A 17 g motor sits loosely in the neck of a plastic gearbox. We need the piece that pulls it home and keeps it there through drops, with at least 15 N in all, fitted by hand. Datum: the motor's rear face; x forward.

The motor's flats are 15 mm apart, with rear edges rounded by 2.5 mm. Its rear boss is 10 mm across and 2 long. Two solder tags stand out of one flat at x 3.5, with 10.7 mm free between them.

The neck begins at x 14.5, with flats 17.5 mm apart. On each flat is a hook 4.5 mm wide and 2.5 long, whose catching face is at x 21.2; its lip reaches 1 mm further forward, and under it are 1.15 mm of height. A bracket begins at x 24.7. Build 40,000 a year.

A stiff clip would need exact lengths from motor and neck. An elastic one takes up their scatter, so I mould a U-shaped strap in TPU of about 90 Shore A.

It is 1 mm thick, to go under the hooks' lips, and 9 mm wide, to pass between the solder tags. It is moulded 2.2 mm short over a 21.2 mm reach, a stretch of over 10 %. At a stiffness near 20 MPa that gives about 2 MPa on 9 mm², or 18 N a leg and 36 N in all. Creep will take some of this, so a long-term test is due. TPU held at a fixed stretch commonly loses a third of its pull or more, which leaves 24 N after a third is lost, and 18 N even after half, against the 15 N asked. Moulded only 1.1 mm short, the strap would give 18 N when new but 12 N after losing a third, 3 N too little. To pass the hooks' lips, each leg takes about 30 N, still a hand's work.

Each leg ends in a pad 12 mm wide, with a 5 × 5.2 mm eye for the hook. The wider pad makes up for part of the material that the eye takes away. At the back, a ring 14 mm across fits round the motor's boss and stops the strap from sliding sideways.

The model, in CadQuery, shows the strap as moulded, before it is stretched on:

```python
"""Strap. A U with a ring for the motor's rear boss, and an eye at each end.

The origin is on the gearbox's output shaft: the motor's rear face is at x = -53.2.
"""

import math
import cadquery as cq

DRAFT = 0.6  # degrees, on moulded walls
LEAN = math.tan(math.radians(DRAFT))
SLIP_FIT = 0.1  # all round the motor's rear boss
CASE_W = 18.8
NECK_END = -38.7
NECK_W = 17.5
LUG_X = -32
MOTOR_X = -28.2
MOTOR_FLATS = 15
MOTOR_L = 25
CAP_EDGE_R = 2.5
REAR_BOSS_D = 10
STRAP_T, STRAP_W = 1, 9  # Shore 90 A
STRAP_RING_D = 14
SHORT_AT_EYE, SHORT_AT_CAP = 1.5, 0.7  # it is moulded short by both, and stretched on: each leg draws the motor in with about 18 N when new, 12 N after losing a third
PAD_FROM, PAD_TO, PAD_W = -40.7, -30.7, 12  # stretched on, the pads end 0.7 short of the bracket
PAD_R, PAD_STEP = 1.5, 0.5
EYE_L, EYE_W, EYE_CORNER_R = 5, 5.2, 0.3
STRAP_BACK = MOTOR_X - MOTOR_L + SHORT_AT_CAP


def along_x(x):
    return cq.Workplane("YZ", origin=(x, 0, 0))


def strap_inside():
    """What the taut strap encloses, before its back corners are rounded: it lies round the motor's cap, runs straight to the neck's end, and on along the neck's flats."""
    back, neck = STRAP_BACK, NECK_W / 2
    corner = MOTOR_FLATS / 2 - CAP_EDGE_R * (neck - MOTOR_FLATS / 2) / (NECK_END - back - CAP_EDGE_R)
    return (
        cq.Workplane("XZ")
        .polyline([(back, -corner), (NECK_END, -neck), (0, -neck), (0, neck), (NECK_END, neck), (back, corner)])
        .close()
    )


back = STRAP_BACK
behind = back - 2 * STRAP_T

inside = strap_inside().extrude(STRAP_RING_D / 2, both=True).edges("|Y").edges("<X").fillet(CAP_EDGE_R)
outside = (
    strap_inside()
    .offset2D(STRAP_T, "intersection")
    .extrude(STRAP_RING_D / 2, both=True)
    .edges("|Y")
    .edges("<X")
    .fillet(CAP_EDGE_R + STRAP_T)
)

half = [
    (PAD_TO, PAD_W / 2),
    (PAD_FROM, PAD_W / 2 - (PAD_TO - PAD_FROM) * LEAN),
    (PAD_FROM - PAD_STEP, STRAP_W / 2),
    (behind, STRAP_W / 2 - (PAD_FROM - behind) * LEAN),
]
eye = (
    cq.Workplane("XY")
    .box(EYE_L, EYE_W, 3 * CASE_W)
    .edges("|Z")
    .fillet(EYE_CORNER_R)
    .translate((LUG_X - SHORT_AT_EYE - EYE_L / 2, 0, 0))
)
plan = (
    cq.Workplane("XY")
    .polyline(half + [(x, -y) for x, y in reversed(half)])
    .close()
    .extrude(CASE_W, both=True)
    .edges("|Z")
    .edges(">X")
    .fillet(PAD_R)
    .cut(eye)
)

ring = (
    along_x(back)
    .circle(STRAP_RING_D / 2)
    .extrude(-STRAP_T)
    .intersect(along_x(back).rect(2 * STRAP_RING_D, MOTOR_FLATS - 2 * CAP_EDGE_R).extrude(2 * STRAP_T, both=True))
)
boss = along_x(back).circle(REAR_BOSS_D / 2 + SLIP_FIT).extrude(2 * STRAP_T, both=True)

result = outside.cut(inside).intersect(plan).union(ring).cut(boss)
```
